A pipette controller has one air pump and two valves in a block. The manifold leads vacuum to the upper valve and pressure to the lower, and joins both valves' outlets to the nose. Positions are x, y in mm from the block's pressure hole, with y up the grip; heights are from the block's deck.
- Holes in the block: vacuum (0, 18.7), pressure (0, 0), outlets (5.5, 17.2) and (4.9, −1.4).
- Gasket between: 1.5 mm thick, with a 3 mm spout down into each outlet hole, to be pressed by 0.3 mm round each air way and over the spouts.
- Pilot holes in the block, 1.9 mm: (−1.8, 25.6), (1, 8.5), (7, −8.2).
- Pump hoses, 3 mm bore, from below: vacuum at x −7, pressure at x 0, ending at y −5. Nose hose, 2.5 mm bore, upward from (3.2, 21.2). All at height 4.
- Housing pads at height 5.85 over (2.4, −0.7) and (2.4, 18).
- At least 10 mL/s of air, up to 30 kPa either way.
- 20,000 a year.

Three air ways have to cross a small plate without leaking into each other. I mould them as open channels in the face toward the gasket, which closes them. The mould's core forms them in a straight pull, and no lid has to be glued on.

The gasket's squeeze must not depend on how hard the screws are driven. A 4.4 mm foot under each of the three screws therefore stands on the block and holds the face 1.5 mm off it. Lands 0.3 mm high round the channels then press the rubber by a fifth. PBT-GF30 keeps these faces flat and creeps little under the screws.

The channels are 1.8 mm wide. The three nipples have 1.6 mm bores: 10 mL/s through 2.0 mm² is 5 m/s. Their barbs are 3.6 mm for the 3 mm hoses and 3.25 mm for the 2.5 mm one, so the hoses grip by stretch.

The top lies at 5.8 mm, just under the housing's pads. Between the channels it has a pocket 1.8 mm deep, which evens out the walls and takes the middle screw's head.

The model, in CadQuery:

```python
"""Manifold. Its z counts from the valves' axes, so the block's deck lies at z = 5.4."""

import math
import cadquery as cq

DRAFT = 0.6  # degrees, on ribs, bosses and small mouldings
SLOPE = math.tan(math.radians(DRAFT))
RAKE = 16  # of the grip
TAN = math.tan(math.radians(RAKE))
CLEAR = 2.5
TRIGGER_PITCH = 18
VALVES = [(0, 0), (TRIGGER_PITCH * TAN, -TRIGGER_PITCH)]  # fill, dispense
PORT_X = (12.2, 11.6)
SUPPLY_X = 6.5
DECK = 5.4
SEAL_D = 3
SEAL_T = 1.5
SEAL_SQUEEZE = 0.3
AIR_D = 1.6
NIPPLE_Z, NIPPLE_L, NIPPLE_TIP, NIPPLE_BORE, PIPE_R = 9.4, 5, 2.8, 1.6, 1.8
PUMP_BARB, NOSE_BARB = (3.2, 3.6), (3, 3.25)  # shank and crest, for hoses of 3 and 2.5 bore
PORT_SIDE = 3.5
MANIFOLD_FOOT = -5
OUTLET_X, MANIFOLD_HEAD, LAND, EAR_D = 3.2, 21.2, 0.9, 4.4
MANIFOLD_SCREWS = [(-1.8, 25.6), (1, 8.5), (7, -8.2)]


def peg(d, start, end, slope=SLOPE):
    """A round pin along z that narrows from start to end; a negative slope widens it."""
    length = abs(end - start)
    return cq.Solid.makeCone(d / 2, d / 2 - slope * length, length,
                             cq.Vector(0, 0, start), cq.Vector(0, 0, math.copysign(1, end - start)))


def turned(*points):
    """A body of revolution about z, from (radius, z) corners."""
    return cq.Workplane("XZ").polyline(points).close().revolve(360, (0, 0, 0), (0, 1, 0)).val()


def nipple(shank, crest):
    """It points along z."""
    neck = NIPPLE_L - 1.8
    return turned((0, -0.5), (shank / 2, -0.5), (shank / 2, neck), (crest / 2, neck), (NIPPLE_TIP / 2, NIPPLE_L), (0, NIPPLE_L))


def air_way(depth):
    """A nipple's bore, down to a depth behind its root."""
    return peg(NIPPLE_BORE, NIPPLE_L, -depth)


ON_BLOCK = cq.Location((VALVES[1][0] + SUPPLY_X, VALVES[1][1], 0), (0, 0, 1), RAKE)
OUTLET = cq.Location((OUTLET_X, MANIFOLD_HEAD, NIPPLE_Z), (1, 0, 0), -90)
PORTS, SUPPLIES = ([(ON_BLOCK.inverse * cq.Location((x + along, y, 0))).toTuple()[0][:2] for (x, y), along in zip(VALVES, places)]
                   for places in (PORT_X, (SUPPLY_X, SUPPLY_X)))  # in the manifold's axes


def manifold_outline():
    front, rear = -2 * PORT_SIDE - 2.2, 9.2
    return cq.Workplane("XY").polyline([
        (front, MANIFOLD_FOOT), (rear, MANIFOLD_FOOT), (rear, MANIFOLD_HEAD), (-2.2, MANIFOLD_HEAD), (front, -0.6)]).close()


def slot(a, b, width, z=0):
    """A slot's outline at a level, with its ends centred on a and b."""
    dx, dy = b[0] - a[0], b[1] - a[1]
    middle = ((a[0] + b[0]) / 2, (a[1] + b[1]) / 2, z)
    return cq.Workplane("XY", origin=middle).slot2D(math.hypot(dx, dy) + width, width, math.degrees(math.atan2(dy, dx)))


def hanging(outline, depth):
    """A moulding that narrows downwards from the nipples' level."""
    return outline.extrude(depth, taper=DRAFT).mirror("XY").translate((0, 0, NIPPLE_Z))


def channels(width, start, end):
    """The manifold's air ways, between two levels."""
    foot, knee = MANIFOLD_FOOT + 2, (-2 * PORT_SIDE, -1)
    ways = cq.Workplane("XY")
    for a, b in (PORTS, (PORTS[0], (OUTLET_X, MANIFOLD_HEAD - 2)),  # pipette
                 (SUPPLIES[0], knee), (knee, (-2 * PORT_SIDE, foot)),  # vacuum
                 (SUPPLIES[1], (0, foot))):  # pressure
        way = slot(a, b, width, start).extrude(end - start, taper=DRAFT)
        ways = ways.union(way) if ways.solids().size() else way
    return ways


def hose_ends(y, x=0):
    """Two nipples side by side on an edge at y, pointing away from the piece."""
    return [cq.Location((x + side, y, NIPPLE_Z), (1, 0, 0), -math.copysign(90, y)) for side in (-PORT_SIDE, PORT_SIDE)]


face, top = DECK + SEAL_T, NIPPLE_Z + PIPE_R
manifold = manifold_outline().extrude(PIPE_R).translate((0, 0, NIPPLE_Z))
manifold = manifold.union(hanging(manifold_outline(), NIPPLE_Z - face))

# Ears for the outer screws; a foot under each screw stands on the block and sets the seal's squeeze
for (x, y), inward in zip(MANIFOLD_SCREWS[::2], (-2.5, 2)):
    manifold = manifold.union(hanging(slot((x, y), (x, y + 2 * inward), EAR_D + 0.2), NIPPLE_Z - face))
for x, y in MANIFOLD_SCREWS:
    manifold = manifold.union(cq.Workplane(obj=peg(EAR_D, face, DECK).translate(cq.Vector(x, y, 0))))

# Lands round the air ways and over the spouts press into the seal
manifold = manifold.union(channels(AIR_D + 2 * LAND, face - SEAL_SQUEEZE, face))
for x, y in PORTS:
    land = peg(SEAL_D + 2 * LAND + 0.1, face, face - SEAL_SQUEEZE)
    manifold = manifold.union(cq.Workplane(obj=land.translate(cq.Vector(x, y, 0))))

for ends, barb in (([OUTLET], NOSE_BARB), (hose_ends(MANIFOLD_FOOT, -PORT_SIDE), PUMP_BARB)):
    for end in ends:
        manifold = manifold.union(cq.Workplane(obj=nipple(*barb).moved(end)))
        manifold = manifold.cut(cq.Workplane(obj=air_way(2.2).moved(end)))
manifold = manifold.cut(channels(AIR_D + 0.2, face - SEAL_SQUEEZE, NIPPLE_Z + 1))

# A pocket keeps the walls between the channels even, and takes the middle screw's head
mouth = cq.Workplane("XY", origin=(0, 0, top)).polyline([
    (-4.7, -3.5), (-2.3, -3.5), (-2.3, 2.4), (3.1, 2.4), (3.5, 14), (0.2, 14), (-4.7, 0)]).close().val()
floor = mouth.offset2D(-SLOPE * PIPE_R, "intersection")[0].translate(cq.Vector(0, 0, -PIPE_R))
manifold = manifold.cut(cq.Workplane(obj=cq.Solid.makeLoft([mouth, floor], True)))

manifold = manifold.cut(cq.Workplane("XY").pushPoints(MANIFOLD_SCREWS).circle(CLEAR / 2).extrude(top + 1))

result = manifold
```
